First gear of a small rotor drive in a flying toy. Heights in mm from the motor's front face.
- Motor shaft: 0.8 diameter, plain, ending at 5.0. The gear has to hold on it without a key or flat.
- Mating wheel: acetal, 31 teeth, module 0.3, pressure angle 20 degrees, profile shift -0.2, teeth between 2.4 and 4.5. Its axis is 6.65 away, which includes 0.05 of relief.
- Reduction: about 2.4 to 1.
- Motor and gear are fitted together through a hole that narrows to 4.89.
- Torque up to 1.2 mN m, speed up to 30,500 rpm, in flights of several minutes. A blocked rotor puts 3.0 mN m on the gear for up to 0.1 s, until the motor is cut.
- Needed: 800,000 a year.

The centre distance fixes the tooth sum: 2 x 6.6 / 0.3 = 44, so 13 teeth go with the wheel's 31 and give 2.38 to 1. A positive shift of 0.2 matches the wheel and reduces the undercut that so few teeth bring. The tip diameter is 4.62 mm, which passes the hole.

Acetal has low friction, and teeth this small are moulded. The wheel is acetal too, and such a pair wears faster than acetal on nylon. The teeth meet at 6.2 m/s, so they get a touch of PAO grease made for plastics, and first samples are run for wear. Silicone grease would foul the motor's brushes. The load is light: 1.2 mN m / 1.95 mm = 0.6 N at the pitch circle. A blocked rotor makes it 3.0 / 1.95 = 1.5 N, or about 9 MPa at the tooth's root, where acetal bears some 60.

The face is 2.9 mm long, so it overlaps the wheel's 2.1 mm teeth at both ends. The bore is 0.75 mm, pressed on the 0.8 mm shaft, with a lead-in on the motor's side. That is 6.7% of stretch, so the bore yields as it goes on. It must be held to ±0.03 mm, and first samples checked for cracks after heat cycles. The widest bore, 0.78 mm, presses on the shaft with about 47 MPa. If creep leaves a third of that, friction of 0.15 over 2.7 mm of length holds 0.15 x 15 x π x 0.8 x 2.7 x 0.4 = 6 mN m, twice what a blocked rotor asks.

CAD program (build123d, mm):

```python
"""Pinion. z = 0 is its end toward the motor, 1.9 from the motor's front face."""

import math
from functools import cache
from build123d import *

DRAFT = 1.0
MODULE = 0.3
PINION_TEETH = 13
TOOTH_SHIFT = 0.2
BACKLASH = 0.06
PINION_H = 2.9
PINION_BORE = 0.75


def lean(height, angle=DRAFT):
    return height * math.tan(math.radians(angle))


def polar(r, angle):
    return r * math.cos(math.radians(angle)), r * math.sin(math.radians(angle))


def pin(d, z0, z1, at=(0, 0), draft=DRAFT):
    """A drafted boss or cored hole: d across at z0, narrower toward z1."""
    plane = Plane((*at, z0), z_dir=(0, 0, 1 if z1 > z0 else -1))
    if not draft:
        return Solid.make_cylinder(d / 2, abs(z1 - z0), plane)
    return Solid.make_cone(d / 2, d / 2 - lean(abs(z1 - z0), draft), abs(z1 - z0), plane)


def pilot(d, z0, z1, at=(0, 0)):
    """A straight hole with a lead-in at its mouth, z0."""
    return pin(d, z0, z1, at, 0) + pin(d + 0.4, z0, z0 + math.copysign(0.3, z1 - z0), at, 45)


def involute_wheel(teeth, shift):
    """Spur teeth of 20 degrees; the first stands on +x."""
    pressure = math.radians(20)
    pitch_r = MODULE * teeth / 2
    base_r, tip_r, root_r = pitch_r * math.cos(pressure), pitch_r + MODULE * (1 + shift), pitch_r - MODULE * (1.25 - shift)
    inv = lambda a: math.tan(a) - a
    thick = MODULE * (math.pi / 2 + 2 * shift * math.tan(pressure)) - BACKLASH / 2
    half = lambda r: math.degrees(thick / 2 / pitch_r + inv(pressure) - inv(math.acos(min(base_r / r, 1))))
    radii = (max(base_r, root_r), pitch_r + MODULE * shift, tip_r)
    step = 360 / teeth
    with BuildSketch() as sketch:
        with BuildLine():
            for a in (k * step for k in range(teeth)):
                for way in (-1, 1):
                    ThreePointArc(*(polar(r, a + way * half(r)) for r in radii))
                    if root_r < base_r:
                        Line(polar(root_r, a + way * half(base_r)), polar(base_r, a + way * half(base_r)))
                Line(polar(tip_r, a - half(tip_r)), polar(tip_r, a + half(tip_r)))
                Line(polar(root_r, a + half(root_r)), polar(root_r, a + step - half(root_r)))
        make_face()
    return sketch.sketch


@cache
def make_pinion():
    with BuildPart() as pinion:
        extrude(involute_wheel(PINION_TEETH, TOOTH_SHIFT), amount=PINION_H)
        add(pilot(PINION_BORE, 0, PINION_H), mode=Mode.SUBTRACT)
    return pinion.part


result = make_pinion()
```
